- In the shoulder of a wafer robot's arm a toothed pulley must not turn. This part holds it, standing up through a hollow rotary actuator whose sleeve turns round it.
- Heights are taken from the actuator's rear face, on its axis.
- Actuator: bore 14 mm, ending at 70; it belongs to the fixed case up to 52, and only the sleeve above that turns. Three M3 threads in the rear face on a 30 circle.
- Pulley: bore 12, hub from 77 up, radial set screw at 80.5. A plastic funnel in it begins at 85.5.
- Belt: at the actuator's rated 7 N m, about 230 N sideways at 87 (7 / 0.0306 m). The actuator's peak is 28 N m.
- A vacuum tube and a lead, 2 mm each, and a 1.5 mm earth wire run up through the middle. They twist by 110° and mustn't chafe.
- Cleanroom, around the clock. 25 a year.

The post is a slender cantilever inside a turning sleeve, so stiffness decides. Above a short collar it is 13.5 mm across in the 14 mm bore, which leaves 0.25 all round. The belt's 230 N bends it by about 0.14 mm at the bore's mouth. Aluminium, with roughly a third of the stiffness, would give 0.4 and rub. Hence stainless 303, which also turns well and needs no coating.

The screws don't centre the post. Its 3.4 mm holes alone would let it sit 0.2 off on the M3 screws, and with the bend of 0.14 that makes 0.34, so it would rub. Hence the collar: the first 5 mm above the flange are 13.98 across and locate in the fixed part of the actuator's bore. That leaves the post about 0.01 off, and with the bend 0.15 of the 0.25.

The bending stress is highest just above the collar: 230 × 82 / 194 mm³ = 97 MPa. The peak of 28 N m would press the post against the sleeve, so the drive must be limited to 7. A flange 38 across and 4 thick takes the three M3 screws.

The top is turned down to 12 mm for the pulley and ends at 85.3, just under the funnel. A milled flat takes the set screw, but that alone is too weak: 7 N m is 1270 N at 5.5 mm radius, and an M3 set screw holds about 800. So the pulley is also bonded on with retaining compound, and the set screw keeps its angle while this cures. Over its seat of 275 mm² at 6 mm radius that asks for 4.2 MPa, and such compounds hold 10 or more; whether the joint holds 7 N m is to be tested. On stainless steel the compound needs an activator to cure well, and the pulley comes off again only by breaking the bond.

The bore is 7 mm at the top and 9 over the lower 48, where the lines get more room to twist. Left sharp, the mouths and the step between the two bores would chafe the lines as they twist: both mouths are rounded to 1.2 mm, and the step's edge to 0.5.

The part in CadQuery (millimetres):

```python
"""Shoulder post. Stands through the hollow actuator and keeps the shoulder pulley from turning. z = 0 lies 58 above the actuator's rear face."""

import cadquery as cq

SLIP = 0.02  # clearance of a close fit, taken off the shaft
FLAT = 0.5  # depth of a flat for a set screw
CLEARANCE = {3: 3.4, 4: 4.5, 5: 5.5, 6: 6.6, 8: 9, 10: 11}
BELT_WIDTH = 6
PULLEY_WIDTH = BELT_WIDTH + 1
ROTARY_DEPTH = 58
ROTARY_HEIGHT = 12
ROTARY_BORE = 14
POST_D = 12
POST_BORE = 7
PULLEY_HUB = 6.5
MOUTH_RADIUS, POST_RELIEF = 1.2, (9, 48)  # where the lines bend into a bore; the wide end of the shoulder post's bore
FUNNEL = (22, 5)
COLLAR = 5  # length of the close fit that centres the post in the fixed part of the actuator's bore
STEP_RADIUS = 0.5  # on the edge where the wide end of the bore meets the narrow one

ROTARY_REAR_GRIP = 4  # from the face of the tapped piece back to the head's seat
ELBOW_SEAT = 13.5
POST_FLAT = POST_D / 2 - FLAT

foot = -ROTARY_DEPTH - ROTARY_REAR_GRIP
shoulder, top = ROTARY_HEIGHT + ELBOW_SEAT - PULLEY_HUB, ROTARY_HEIGHT + ELBOW_SEAT + PULLEY_WIDTH - FUNNEL[1] - 0.2

base = cq.Workplane("XY", origin=(0, 0, foot))
post = (
    base.circle(38 / 2).extrude(ROTARY_REAR_GRIP)
    .faces(">Z").workplane().circle((ROTARY_BORE - SLIP) / 2).extrude(COLLAR)
    .faces(">Z").workplane().circle((ROTARY_BORE - 0.5) / 2).extrude(shoulder + ROTARY_DEPTH - COLLAR)
    .faces(">Z").workplane().circle((POST_D - SLIP) / 2).extrude(top - shoulder)
)

flat = (  # for the set screw, which keeps the pulley's angle while its bond cures
    cq.Workplane("XY", origin=(0, -POST_D, shoulder + 0.5))
    .box(8, POST_D - POST_FLAT, top - shoulder - 0.5, centered=(True, False, False))
)
post = post.cut(flat).cut(base.circle(POST_BORE / 2).extrude(top - foot))
post = post.faces(">Z").edges(cq.selectors.RadiusNthSelector(0)).fillet(MOUTH_RADIUS)

post = post.cut(base.circle(POST_RELIEF[0] / 2).extrude(POST_RELIEF[1]))
post = post.faces("<Z").edges(cq.selectors.RadiusNthSelector(0)).fillet(MOUTH_RADIUS)
post = post.faces("-Z").edges(cq.selectors.RadiusNthSelector(0)).fillet(STEP_RADIUS)  # the narrowest edge that looks down is the step's
post = post.cut(base.polarArray(30 / 2, 45, 360, 3).circle(CLEARANCE[3] / 2).extrude(ROTARY_REAR_GRIP))

result = post
```
